- Job: stiffen one rubber spoke of an airless robot wheel against side force, yet let it fold when a step's edge dents the rim by 30 mm.
- Datum: the wheel's axis and the middle of its 32 mm width; angles run from the spoke's foot.
- Spoke: 9 thick, 32 wide. Its centreline is an arc of radius 110 from radius 64 at 0° to radius 142 at 29°, bulging toward the smaller angles.
- It runs into a rubber hub ring (radius 44.5 to 68) and a rim (139 to 150). The part may anchor in both but must stay covered, save in the holes that the mould's pins leave.
- Wheel bolts pass through the hub ring in spacers of 10 mm at radius 57. The nearest to this part are at 0° and −18°. Four of the wheel's 20 spokes have a bolt in the strip's way and take a shorter strip.
- The mould holds it in slit pins of 3 mm, which reach 4 mm in from each face, at radius 142.5, 27.8° and radius 68.4, −0.3°.
- Load: about 140 N sideways at the tread when the robot turns on the spot.
- Wet pavements, all year.
- 3,200 a year.

The part must be soft one way and stiff the other, so it is a thin strip on edge: 0.4 thick and 28 wide. Its two bending stiffnesses differ by (28/0.4)² = 4,900.

The width leaves 2 mm of rubber at each edge and lets the slit pins grip 2 mm. The strip is about 112 long, from radius 53 in the hub ring to radius 145 in the rim, with 5 mm of rubber left under the tread.

It is rolled to radius 200, flatter than the spoke, so that it twists less under side force. It still keeps about 2 mm of rubber on each side.

Stainless spring steel 301 stands the wet, which reaches the strip's edges through the pins' holes. Blanks are laser-cut from hard strip and rolled, so a change of length costs no die. A 30 mm dent probably takes the strip past yield; that needs a fatigue test in a moulded tyre.

The part in CadQuery (millimetres):

```python
"""Spoke blade."""

import math
import cadquery as cq

BLADE_T, BLADE_W, BLADE_R = 0.4, 28, 200  # a spring-steel strip in each spoke
BLADE_ROOT, BLADE_TIP = (53, -12.5), (145, 28.5)  # radius, angle from the spoke's foot


def polar(r, degrees, about=(0, 0)):
    return about[0] + r * math.cos(math.radians(degrees)), about[1] + r * math.sin(math.radians(degrees))


def blade_line():
    """From the tip to the root. It is flatter than the spoke, so that it twists less."""
    (x0, y0), (x1, y1) = ends = polar(*BLADE_TIP), polar(*BLADE_ROOT)
    chord = math.dist(*ends)
    rise = math.sqrt(BLADE_R**2 - (chord / 2) ** 2) / chord
    centre = (x0 + x1) / 2 + (y1 - y0) * rise, (y0 + y1) / 2 - (x1 - x0) * rise
    return centre, [math.degrees(math.atan2(y - centre[1], x - centre[0])) for x, y in ends]


centre, (tip, root) = blade_line()
middle = (tip + root) / 2
outer, inner = BLADE_R + BLADE_T / 2, BLADE_R - BLADE_T / 2

blade = (
    cq.Workplane("XY")
    .workplane(offset=-BLADE_W / 2)
    .moveTo(*polar(outer, tip, centre))
    .threePointArc(polar(outer, middle, centre), polar(outer, root, centre))
    .lineTo(*polar(inner, root, centre))
    .threePointArc(polar(inner, middle, centre), polar(inner, tip, centre))
    .close()
    .extrude(BLADE_W)
)

result = blade
```
